A pipette's volume dial must click at every microlitre and stay where it is set, and this spring makes the click. It presses on the flat top of a turning ring, which has ten equally spaced notches, 0.4 mm deep and of 1.8 mm radius, on a circle of 4.9 mm radius, and outside them a rim 0.45 mm high, 6.55 to 7.55 mm from the axis, by which the spring also keeps the ring from rising; 0.9 mm above that face the housing offers two opposite supports, each 2.4 mm wide and beginning 6.8 mm from the axis, in a bore 17.9 mm across with two ledges 8.1 mm apart on one side, and a hexagonal spindle 6.9 mm over its corners passes through the middle. The clicks should take about 8 N mm, through repeated steaming at 121 °C, and 20,000 springs are needed each year.

There is only 0.9 mm of height, so the spring is a flat ring of 0.15 mm strip, stamped and creased in one die. Spring-hard 301 stainless withstands the steam.

Each side is a leaf 2 mm wide with a creased nose, held down at both ends by the supports. The noses are opposite each other, and with ten notches both drop in together. A slit at one end lets each leaf bend freely.

Drawn free, the noses reach 0.4 mm below the notches' floor, so they are lifted 0.4 mm at rest and 0.8 mm between clicks. At an estimated 1.15 N/mm that is 0.5 to 0.9 N a leaf. Over the 13.6 mm span the stress is 0.9 × 13.6 / 4 / 0.0075 = 410 MPa, well within spring-hard strip. At the notch's edge, which slopes 39°, each leaf presses with about 0.6 N, so the torque is 2 × 0.6 × 4.9 × 0.81 = 5 N mm before friction.

One end is 7.8 mm wide between the ledges, which stops the spring from turning. The flat ends lie 0.3 mm above the ring's rim, so the ring can rise no further.

The part in build123d (millimetres):

```python
"""Click spring. A creased ring, drawn free: each side is a leaf with a nose. The housing's two supports back its ends, and the ledges key it.

Z = 0 is the underside of the flat strip, 0.75 mm above the ring's face. The noses point down to the ring, and the supports lie at both ends of x.
"""

from math import radians, tan
from build123d import *

CUT, KEEP = Mode.SUBTRACT, Mode.INTERSECT
DRAFT, SNAP_PLAY = 0.6, 0.15  # the draft of the housing's bore in degrees, and a play that sets its ledges back
STOP_Z = 170  # top of the housing's bore; this and CLICK_TOP are heights in the housing
CLICK_TOP, CLICK_T, CLICK_W, CLICK_Y, CREASE_H, CREASE_R = 146.3, 0.15, 2, 4.9, 2.1, 1.2  # each leaf presses with 0.5 to 1 N
CLICK_Z = CLICK_TOP - CLICK_T


def bore_section(z, play=0):
    """The housing's bore, round with two flats; it widens downward by the draft."""
    wider = (STOP_Z - z) * tan(radians(DRAFT)) - play
    with BuildSketch() as section:
        Circle(8.7 + wider)
        Rectangle(2 * (7.95 + wider), 20, mode=KEEP)
        with Locations([(side * (5.3 + wider), 8.55 + SNAP_PLAY + wider) for side in (-1, 1)]):  # the two ledges
            Rectangle(3, 3, mode=CUT)
    return section.sketch


def creased_strip(size):
    """A square of spring strip with a 90 degree crease along y."""
    with BuildPart() as strip:
        with BuildLine(Plane.XZ.shift_origin((0, 0, CLICK_T / 2))) as path:
            FilletPolyline((-size / 2, 0), (-CREASE_H, 0), (0, -CREASE_H), (CREASE_H, 0), (size / 2, 0), radius=CREASE_R + CLICK_T / 2)
        with BuildSketch(Plane.YZ.offset(-size / 2)):
            Rectangle(size, CLICK_T, align=(Align.CENTER, Align.MIN))
        sweep(path=path.wire())
    return strip.part


def click_outline():
    with BuildSketch() as ring:
        add(bore_section(CLICK_Z, 0.15), rotation=90)  # room for the crease to spread
        Rectangle(20, 2 * CLICK_Y + CLICK_W, mode=KEEP)
        SlotOverall(9, 2 * CLICK_Y - CLICK_W, mode=CUT)
        Rectangle(10, 0.5, align=(Align.MIN, Align.CENTER), mode=CUT)  # slit, so that each leaf is bent freely
    return ring.sketch


with BuildPart() as spring:
    extrude(click_outline(), CREASE_H, both=True)
    add(creased_strip(20), mode=KEEP)

result = spring.part
```
